Design the propeller for the two rotors of a four-rotor camera aircraft that turn clockwise, seen from above. 40,000 a year.

- Thrust: 30 N at full throttle, near 21,000 rpm and 0.39 N m. In the hover it gives 4.3 N, where low power matters most.
- It sits on a flat motor seat 13 mm across. An M5 stud rises 14 mm from the seat, and a flanged lock nut 5.8 mm high must engage fully.
- The next rotor's axis is 236 mm away, with an equal propeller in the same plane. Keep at least 25 mm between the tips.
- The motor's bell, 33.3 mm across, has its rim about 4 mm below the seat.
- It must run true on the stud without hand fitting.

Hover power falls with diameter. The spacing allows 211 mm, and I take 203 mm, which leaves 33 mm between tips. Three blades of 114 mm pitch share the thrust at 10 N each. Near the hub the true pitch angle would become very steep, so the slope is capped at 0.5.

Glass-filled nylon is moulded to shape. The edges are 0.6 mm thick, so that they fill. The root is the critical place: about 29 mm2, blended into the hub at 1.5 mm. A blade of some 2.6 g pulls 540 N there, 19 MPa, and 10 N of thrust some 64 mm further out adds about 50 MPa of bending. That calls for a spin test.

The hub is 13.6 mm across and 7 mm high. With the 5.8 mm nut it uses 12.8 of the stud's 14 mm. The bore is reamed to 5.05 mm after moulding, because a moulded bore wouldn't centre well enough at this speed.

The model, in build123d:

```python
"""Propeller CW."""

from math import pi, radians, tan
from build123d import *

UP = (Align.CENTER, Align.CENTER, Align.MIN)
DRAFT = 1
BLADES = 3
PROP_PITCH, STEEPEST, EDGE_LAND = 114, 0.5, 0.6
HUB_D, HUB_H, ROOT_BLEND = 13.6, 7, 1.5
HUB_BORE, HUB_LEAD_IN = 5.05, 0.3  # reamed, for an M5 stud
BLADE = [(4, 5, -4.2, 5.5, 4.2, 1.6), (12, 6.2, -5.4, 6, 3.8, 1.3), (21, 7.6, -7, 6.3, 3, 0.7), (30, 9, -7.4, 6.5, 2.4, 0.2), (40, 9.7, -7.2, 6.4, 2, 0),
         (50, 9.8, -6.5, 6.1, 1.9, 0), (60, 9.4, -5.7, 5.8, 1.7, 0), (70, 8.6, -4.9, 5.5, 1.5, 0), (80, 7.4, -4.1, 5.2, 1.4, 0), (89, 6, -3.4, 5, 1.2, 0),
         (96, 4.6, -2.9, 4.8, 1.1, 0), (101.5, 2.2, -2.6, 4.5, 1, 0)]
AEROFOIL = [(0, 0), (0.33, 0.68), (0.65, 1), (0.88, 0.62), (1, 0)]  # from the trailing edge: share of the chord, share of the thickness


def chord_line(row):
    """Trailing and leading edge (y, z) of a blade's section."""
    r, lead, trail, high = row[:4]
    return (trail, high - (lead - trail) * min(PROP_PITCH / (2 * pi * r), STEEPEST)), (lead, high)


def blade_section(row, hand):
    """An aerofoil with a land at each edge: flat-bottomed, but with a belly toward the root."""
    (y0, z0), (y1, z1) = chord_line(row)
    at = lambda share, rise: (hand * (y0 + (y1 - y0) * share), z0 + (z1 - z0) * share + rise)
    land, belly = EDGE_LAND / 2, row[5]
    crown = row[4] - EDGE_LAND - belly
    with BuildSketch(Plane.YZ.offset(row[0])) as section:
        with BuildLine():
            Line(at(0, land), at(0, -land))
            Spline(*[at(share, -land - belly * full) for share, full in AEROFOIL])
            Line(at(1, -land), at(1, land))
            Spline(*[at(share, land + crown * full) for share, full in AEROFOIL[::-1]])
        make_face()
    return section.sketch


hand = -1

slope, spare = tan(radians(DRAFT / 2)), 2 * ROOT_BLEND
with BuildPart() as blade:
    loft([blade_section(row, hand) for row in BLADE])
with BuildPart() as prop:
    with Locations((0, 0, -spare)):  # the hub is drawn long, so that the blends run out on its end faces
        Cone(HUB_D / 2 + spare * slope, HUB_D / 2 - (HUB_H + spare) * slope, HUB_H + 2 * spare, align=UP)
    with PolarLocations(0, BLADES):
        add(blade.part)
    fillet(prop.faces().filter_by(GeomType.CONE).edges().filter_by(GeomType.BSPLINE), ROOT_BLEND)
    with Locations((0, 0, -spare), (0, 0, HUB_H + spare)):
        Cylinder(HUB_D / 2 + spare * 0.75, 2 * spare, mode=Mode.SUBTRACT)
    with Locations(Plane.XY.rotated((180, 0, 0))):
        CounterSinkHole(HUB_BORE / 2, HUB_BORE / 2 + HUB_LEAD_IN, 2 * HUB_H, 90)

result = prop.part
```
